Every 36° the volume drum of a pipette must click and hold, with equal torque both ways and at most 50 N·mm, and the part that does this is also the lid of the counter. Heights are from the lid's underside, distances from the drum's axis: the drum's 9 mm click ring, with ten 90° notches 0.45 mm deep, rises to 6 mm; a fixed 2 mm axle 9.8 mm out ends at 3.3 mm and carries loose pinions, topped at −1 mm, which the lid must keep down. The housing is a 21 mm bore with a bay toward the axle, 18.3 mm wide 4 mm out and 12.2 mm wide 13.6 mm out, where a pusher blade passes; three ribs reaching in to 8.6 mm stop the lid at 1.8 mm against up to 4 N from below, moving parts above come down to 7.3 mm, but for a catch on the blade, whose lower side then slopes from 13.6 mm out at a height of 1.8 mm to 12.65 mm out at 4.2 mm, and 30,000 are needed a year.

The clicks need springs that keep their force, so lid and two spring arms are moulded as one piece in acetal, which is resilient and slides easily.

Each arm is 10 mm long and 1.2 × 4 mm in section. It is bent 0.15 mm in a notch, so there is no slack, and 0.5 mm at a crest. There it presses with 3 × 2800 × 0.576 × 0.5 / 10³ = 2.4 N, and its root sees 2.4 × 10 / 0.96 = 25 MPa. With 45° flanks and a friction of 0.2, two arms take 2 × 2.4 × 1.5 × 4.5 = 32 N·mm. The arms are mirror images: one leads and one trails, whichever way the drum turns.

The lid follows the housing with 0.2 mm of play, so the bay stops it turning. The arms' root ends 12 mm out, 0.65 mm short of the blade's catch. The lid is open under the arms, where the mould's core must reach. A boss grips 4 mm of the axle in a 1.97 mm hole, and its lower end leaves the pinions 0.3 mm of play.

The part in build123d (millimetres):

```python
"""Click pawl. The counter's lid, pressed on the axle, with two arms that spring into the click ring."""

from math import radians, tan
from build123d import *

DRAFT = 0.5
PLAY = 0.2
LEAN = tan(radians(DRAFT))
UP = (Align.CENTER, Align.CENTER, Align.MIN)
CONE_SEAT_Z = 15.5
BORE_R = 10.9
KEYHOLE = [(4, 9.7), (17.4, 5.4)]  # room for pinions and pusher
DIGIT = 6.4
WHEELS = 3
MODULE = 0.7
WHEEL_TEETH = 20
PINION_TEETH = 8
AXLE_X = MODULE * (WHEEL_TEETH + PINION_TEETH) / 2
AXLE_HOLE = 1.97
AXLE_SEAT = 4
PINION_ROOT_R = 2.05
END_PLAY = 0.3
CARRY_H = 1.2
LOCK_H = 1.1
BAND_H = 2.8
WHEEL_Z = 31.2
PLATE_T = 1.8
LID_Z = WHEEL_Z + (WHEELS + 1) * DIGIT
GEAR_Z = CARRY_H + LOCK_H + BAND_H
PINION_Z = WHEEL_Z + GEAR_Z + END_PLAY
RIB_Z = LID_Z + PLATE_T
CLICK_R, CLICK_DEPTH, CLICK_PRELOAD, ARM_L, ARM_T, ARM_H = 4.5, 0.45, 0.15, 10, 1.2, 4
ARM_Y, PAWL_H = CLICK_R + 0.1, PLATE_T + PLAY + ARM_H
BLADE_X = (13.6, 16.6)


def outline(points, plane=Plane.XZ):
    """A face through the points, on XZ (radius, height) of a round piece; a third number rounds that corner."""
    face = Face(Wire.make_polygon([p[:2] for p in points]))
    for u, v, r in (p for p in points if len(p) == 3):
        face = face.fillet_2d(r, [face.vertices().sort_by_distance((u, v))[0]])
    return plane * face


def both_sides(points):
    """The points and their mirror images across the first axis."""
    return [*((u, -v) for u, v in points), *points[::-1]]


def bore_r(z):
    return BORE_R - (z - CONE_SEAT_Z) * LEAN


def counter_plate(z):
    """The housing's bore and bay, z above the housing's foot, less the play; cut short of the pusher's blade, and flat on the -Y side, where the digits are read."""
    with BuildSketch() as plate:
        Polygon(*both_sides(KEYHOLE), align=None)
        offset(amount=-z * LEAN - PLAY, kind=Kind.INTERSECTION)
        Circle(bore_r(z) - PLAY)
        split(bisect_by=Plane.YZ.offset(BLADE_X[0] - 0.3), keep=Keep.BOTTOM)
        split(bisect_by=Plane.XZ.offset(bore_r(z) - 0.8), keep=Keep.BOTTOM)
    return plate.sketch


nose, end, thrust = CLICK_R - CLICK_DEPTH - CLICK_PRELOAD, -1, PINION_Z + WHEELS * DIGIT + END_PLAY - LID_Z
arm = [(ARM_L, ARM_Y), (ARM_Y - nose, ARM_Y), (0, nose, 0.25), (nose - ARM_Y, ARM_Y), (end, ARM_Y), (end, ARM_Y + ARM_T), (ARM_L, ARM_Y + ARM_T)]
with BuildPart() as pawl:
    with BuildSketch():
        add(counter_plate(RIB_Z))
        Circle(CLICK_R + END_PLAY, mode=Mode.SUBTRACT)
        with Locations(((ARM_L + end - PLAY) / 2, 0)), GridLocations(1, 2 * ARM_Y + ARM_T - 1, 1, 2):  # open under the arms
            Rectangle(ARM_L - end + PLAY, ARM_T + 1 + 2 * PLAY, mode=Mode.SUBTRACT)
    extrude(amount=PLATE_T)
    with Locations((ARM_L + 1, 0, 0)):  # the arms' root
        Box(2, 2 * (ARM_Y + ARM_T), PAWL_H, align=UP)
    mirror(extrude(outline(arm, Plane.XY.offset(PAWL_H - ARM_H)), ARM_H, dir=(0, 0, 1)), Plane.XZ)
    with Locations((AXLE_X, 0, thrust)):  # holds the axle, and keeps the pinions down
        Cylinder(PINION_ROOT_R, AXLE_SEAT + 1.5, align=UP)
        Cylinder(AXLE_HOLE / 2, AXLE_SEAT + END_PLAY, align=UP, mode=Mode.SUBTRACT)

result = pawl.part
```
